- Holds the gearmotor and worm that swing a prosthetic thumb.
- Datum: the thumb's swing axis at the worm's height; x along the worm, y toward it, z up the axis.
- A 4 mm pivot pin stands on the swing axis. The wheel on it is 25.2 mm in diameter, with its underside at z -2.
- The worm's axis is at y 16. It runs in two flanged bushes, 5.5 mm outside and 3 mm long, flanges 9.5 × 0.75 mm, between x 6.5 and 12.5. Thrust reaches 125 N either way.
- Gearmotor: 12 mm wide along y, 10 mm high, front face at x -9.2, 29 mm long with its encoder. It goes in after the worm, whose set screw is then tightened from above.
- The thumb sweeps everything within 23.2 mm of the axis above z 5.
- The palm offers an M2.5 thread at x -27.5, z 9.8, in a face at y 20.5.
- One a hand, 200 a year.

Small gears need an exact centre distance, and a printed palm can't promise it. So I let this housing find the pivot itself: a tongue 3.9 mm thick reaches under the wheel, and the pivot pin passes through it. Pivot bore and bush seat are reamed in one jig, and the 16 mm lies within a single piece.

It is printed in PA12, because motor socket, bush tube and tongue point three ways and 200 a year won't pay for a mould. The socket's side walls are 1.4 mm thick and keep the motor from turning along about 22 mm, leaving the encoder free behind. The motor has 0.1 mm of play on each side, so it is the set screw on its shaft that holds it endways.

The bushes sit flange outward on a 4.5 mm land, so thrust either way lands on a flange: 125 N / 47 mm² = 2.7 MPa on the nylon. A slot in the top reaches the set screw. The top is cut away where the thumb sweeps. With the pivot locating one end, a single screw through a 3 mm lug holds the other.

The part in CadQuery (millimetres):

```python
"""Worm housing. The pivot pin passes through its tongue, so that the centre distance lies within this one piece.
The origin lies on the swing axis, 31.7 below the worm's height: z here is the brief's z plus 31.7."""

import math
import cadquery as cq

CASE_LONG = 33.5
CASE_WIDE = 15
THUMB_CASE_X = 11.5
SWEEP_R = math.hypot(CASE_LONG - THUMB_CASE_X, CASE_WIDE / 2)  # of the actuator's rear corners
BUSH_BORE = 4
BUSH_D = 5.5
BUSH_LONG = 3
BUSH_FLANGE_D = 9.5
BUSH_FLANGE = 0.75
END_PLAY = 0.1
MODULE = 0.6
WHEEL_TEETH = 40
WORM_D = 8
WORM_Z = 31.7
WHEEL_THICK = 4
WHEEL_Z = WORM_Z - WHEEL_THICK / 2
WHEEL_ROOM = MODULE * (WHEEL_TEETH / 2 + 1) + 0.5
GEAR_CENTRES = (MODULE * WHEEL_TEETH + WORM_D) / 2
WORM_SHOULDER = 6.5
GEARMOTOR_X = -9.2
GEARMOTOR_WIDE = 12
GEARMOTOR_HIGH = 10
DRIVE_Z, DRIVE_REAR, DRIVE_WALL, TONGUE_R, DRIVE_SCREW_AT, DRIVE_LUG = 25.7, -31, 1.5, 5.5, (-27.5, 41.5), 3


def block(x0, x1, y0, y1, z0, z1):
    return cq.Workplane("XY", origin=(x0, y0, z0)).box(x1 - x0, y1 - y0, z1 - z0, centered=False)


def rod(radius, x0, x1):
    """A cylinder on the worm's axis, from x0 to x1."""
    return cq.Workplane("YZ", origin=(x0, GEAR_CENTRES, WORM_Z)).circle(radius).extrude(x1 - x0)


def polar(radius, angle):
    return radius * math.cos(math.radians(angle)), radius * math.sin(math.radians(angle))


DRIVE_FRONT, DRIVE_BACK = (GEAR_CENTRES + side * (GEARMOTOR_WIDE / 2 + DRIVE_WALL) for side in (-1, 1))
DRIVE_R, DRIVE_END = WORM_Z - DRIVE_Z, WORM_SHOULDER + 2 * BUSH_LONG - BUSH_FLANGE


def drive_outside():
    """The worm housing before it is hollowed: a socket, a tube and a tongue."""
    socket = block(DRIVE_REAR, GEARMOTOR_X + 2, DRIVE_FRONT, DRIVE_BACK, DRIVE_Z, WORM_Z + DRIVE_R)
    tube = rod(DRIVE_R, GEARMOTOR_X, DRIVE_END).union(
        block(GEARMOTOR_X, DRIVE_END, DRIVE_FRONT, GEAR_CENTRES, DRIVE_Z, WORM_Z + DRIVE_R)
    )
    tongue_high = WHEEL_Z - END_PLAY - DRIVE_Z
    tongue = (
        cq.Workplane("XY", origin=(0, 0, DRIVE_Z))
        .polyline([
            polar(TONGUE_R, 220),
            polar(TONGUE_R, -35),
            (DRIVE_END, DRIVE_FRONT),
            (DRIVE_END, DRIVE_FRONT + 1),
            (-15, DRIVE_FRONT + 1),
            (-15, DRIVE_FRONT),
        ])
        .close()
        .extrude(tongue_high)
        .union(cq.Workplane("XY", origin=(0, 0, DRIVE_Z)).circle(TONGUE_R).extrude(tongue_high))
    )
    return socket.union(tube).union(tongue)


top = WORM_Z + GEARMOTOR_HIGH / 2
lug = (
    cq.Workplane("XZ", origin=(DRIVE_SCREW_AT[0], DRIVE_BACK, DRIVE_SCREW_AT[1]))
    .rect(2 * (DRIVE_SCREW_AT[0] - DRIVE_REAR), 9)
    .extrude(DRIVE_LUG)
    .edges("|Y")
    .fillet(1)
    .faces("<Y")
    .workplane(centerOption="CenterOfBoundBox")
    .hole(2 * 1.6)
)
housing = drive_outside().union(lug)

# rooms of the wheel, and of the thumb's actuator above it
for radius, z in ((WHEEL_ROOM, WHEEL_Z - END_PLAY), (SWEEP_R + 0.3, top)):
    housing = housing.cut(cq.Workplane("XY", origin=(0, 0, z)).circle(radius).extrude(12))

# socket of the gearmotor, which slides in after the worm; the set screw is reached from above
housing = housing.cut(
    block(
        DRIVE_REAR, GEARMOTOR_X + 0.5,
        *(GEAR_CENTRES + side * (GEARMOTOR_WIDE / 2 + 0.1) for side in (-1, 1)),
        WORM_Z - GEARMOTOR_HIGH / 2 - 0.1, top + 0.1,
    )
)
room, cheek = BUSH_FLANGE_D / 2 + 0.15, WORM_SHOULDER + BUSH_FLANGE
housing = (
    housing
    .cut(rod(room, GEARMOTOR_X, cheek))
    .cut(rod(BUSH_D / 2, GEARMOTOR_X, DRIVE_END))
    .cut(block(GEARMOTOR_X, cheek, DRIVE_FRONT, GEAR_CENTRES + 3, WORM_Z, top))
    .cut(cq.Workplane("XY").circle(BUSH_BORE / 2).extrude(top))
)

result = housing
```
